Each leg of a vehicle's sensor arch is a square steel tube, 50.8 mm outside with 3 mm walls, held in a socket by two M8 through bolts. Tightened to 10 kN, a bolt would squeeze the hollow leg flat. This part surrounds the bolt inside the leg and keeps the walls apart. Shims lie against both outer faces of the leg, so nothing may stand proud of them. Leads up to 10 mm thick run down inside the leg past the bolts, and the holes in the leg can be opened to 14 mm at most. It is outdoors all year; 600 are needed.

The clamp should go straight from one side of the socket to the other, so the sleeve is as long as the leg is wide, 50.8 mm, and passes through both walls. Each end is welded in its hole and dressed flush for the shims.

A 12.7 mm tube with a 1.8 mm wall fits. Its 9.1 mm bore clears the M8 bolt, and its 62 mm² of steel carries 10 kN at 162 MPa, within S235. Standing in the middle of the leg, it leaves 16 mm on either side for the leads.

Sawing from stock tube is all the shaping it needs. Welding also closes the gap round the holes, so that water doesn't enter the leg there, and the sleeve is coated together with the arch.

CAD program (FreeCAD, mm):

```python
"""Leg sleeve."""

import FreeCAD as App
import Part
from FreeCAD import Vector

TUBE = 50.8
LEG_SLEEVE = 12.7
LEG_SLEEVE_WALL = 1.8


def make_leg_sleeve():  # it keeps the bolts from crushing the leg; its welds are dressed flush
    base = Vector(0, 0, -TUBE / 2)
    sleeve = Part.makeCylinder(LEG_SLEEVE / 2, TUBE, base)
    bore = Part.makeCylinder(LEG_SLEEVE / 2 - LEG_SLEEVE_WALL, TUBE, base)
    return sleeve.cut(bore)


result = make_leg_sleeve()
Part.show(result)
```
